- Rocking arm of a carburetor's accelerator pump: the throttle's rod lifts one end, and the other pushes the plunger down.
- Datum: pivot axis, throttle at fast idle (3° open), x and y in mm; depths outward from the face of the pivot's post.
- Pivot: shoulder screw, 5.96 mm across, 1.7 mm long.
- Plunger link: 2 mm wire at (-10.5, 3), beside the post. It resists with up to 30 N.
- Throttle rod: 3 mm wire. Its hook is at (15, -24.5), in a plane about 14 mm further out than the link's. Its lower end is then at (-29, -87) and swings on a 12.9 mm crank, through 79° in all.
- The plunger should move about 6 mm. The owner should be able to choose a stroke about a quarter longer with the same rod.
- Open engine bay; 30,000 needed a year.

The two wires lie in planes 14 mm apart. A straight lever on a long bushing would bridge that, but a stamped strip with two opposite 90° bends does it without a second piece. I use 1.5 mm DC01, blanked, formed and zinc plated.

The rod's hole is 28.7 mm from the pivot and the link's 10.9 mm. The crank's chord of 16.4 mm therefore becomes about 6.2 mm at the plunger. A second hole at (11, -20.5) is 23.3 mm out, which lengthens the stroke by a factor of 1.23. It is within about 1 mm of the same distance from the rod's lower end, so the rod still fits.

The plunger's 30 N need up to 14 N at the rod, in the second hole. Acting 14 mm out of plane, that twists the 8 mm strip with 200 Nmm, and 3 x 200 / (8 x 1.5²) is 33 MPa. The pivot hole is 6.1 mm, and the plate leaves 0.2 mm of float under the screw's head.

The model, in FreeCAD:

```python
"""Pump arm. z points inward, against the brief's depths: the face at z = LEVER lies by the post, and the throttle rod's plate is outward, at negative z."""

from math import acos, atan2, degrees, hypot, cos, radians, sin
import FreeCAD as App
import Part
from FreeCAD import Vector

EYE = 3.2
LEVER = 1.5
PUMP_TAIL = (15, -24.5)
PUMP_NOSE = (-10.5, 3)
PUMP_LONG_STROKE = (11, -20.5)  # second hole of the arm, about as far from the crank as the first


def swing(point, angle, about=(0, 0)):
    """A point turned anticlockwise and set off from a pivot."""
    c, s = cos(radians(angle)), sin(radians(angle))
    return about[0] + c * point[0] - s * point[1], about[1] + s * point[0] + c * point[1]


def line(start, end):
    return Part.LineSegment(start, end).toShape()


def arc(start, middle, end):
    return Part.Arc(start, middle, end).toShape()


heading, run = -48, 9.5
drop = run + 3 * LEVER  # from the underside of the upper plate to that of the lower one
knee = swing((15, 0), heading)

# upper plate, tapering from the pivot to the nose
bearing = degrees(atan2(PUMP_NOSE[1], PUMP_NOSE[0]))
spread = degrees(acos((5.5 - 3.2) / hypot(*PUMP_NOSE)))
p1 = Vector(*swing((5.5, 0), bearing - spread), 0)
p2 = Vector(*swing((5.5, 0), bearing + 180), 0)
p3 = Vector(*swing((5.5, 0), bearing + spread), 0)
p4 = Vector(*swing((3.2, 0), bearing + spread, PUMP_NOSE), 0)
p5 = Vector(*swing((3.2, 0), bearing, PUMP_NOSE), 0)
p6 = Vector(*swing((3.2, 0), bearing - spread, PUMP_NOSE), 0)
outline = Part.Wire([arc(p1, p2, p3), line(p3, p4), arc(p4, p5, p6), line(p6, p1)])
upper = Part.Face(outline).extrude(Vector(0, 0, LEVER))

# lower plate, round the two eyes
corners = [Vector(x, y, -drop) for x, y in (knee, PUMP_LONG_STROKE, PUMP_TAIL, knee)]
lower = Part.Face(Part.makePolygon(corners)).makeOffset2D(4).extrude(Vector(0, 0, LEVER))


# joggled strip: two opposite bends with a run between them
def side(x, z):
    """A point on the side of the strip."""
    return Vector(x, -4, z)


bend1 = (5.8, -LEVER)
bend2 = (5.8 + 3 * LEVER, -LEVER - run)
s1 = side(0, 0)
s2 = side(bend1[0], 0)
s3 = side(bend1[0] + LEVER, bend1[1])
s4 = side(bend2[0] - 2 * LEVER, bend2[1])
s5 = side(bend2[0], -drop)
s6 = side(15, -drop)
s7 = side(15, LEVER - drop)
s8 = side(bend2[0], LEVER - drop)
s9 = side(bend2[0] - LEVER, bend2[1])
s10 = side(bend1[0] + 2 * LEVER, bend1[1])
s11 = side(bend1[0], LEVER)
s12 = side(0, LEVER)
profile = Part.Wire([
    line(s1, s2),
    arc(s2, side(*swing((LEVER, 0), 45, bend1)), s3),
    line(s3, s4),
    arc(s4, side(*swing((2 * LEVER, 0), 225, bend2)), s5),
    line(s5, s6),
    line(s6, s7),
    line(s7, s8),
    arc(s8, side(*swing((LEVER, 0), 225, bend2)), s9),
    line(s9, s10),
    arc(s10, side(*swing((2 * LEVER, 0), 45, bend1)), s11),
    line(s11, s12),
    line(s12, s1),
])
strip = Part.Face(profile).extrude(Vector(0, 8, 0))
strip.rotate(Vector(0, 0, 0), Vector(0, 0, 1), heading)

holes = [
    Part.makeCylinder(diameter / 2, drop + LEVER + 2, Vector(x, y, -drop - 1))
    for (x, y), diameter in (
        ((0, 0), 6.1),
        (PUMP_NOSE, 2.2),
        (PUMP_LONG_STROKE, EYE),
        (PUMP_TAIL, EYE),
    )
]

result = upper.fuse(strip).fuse(lower).removeSplitter().cut(holes).removeSplitter()
Part.show(result)
```
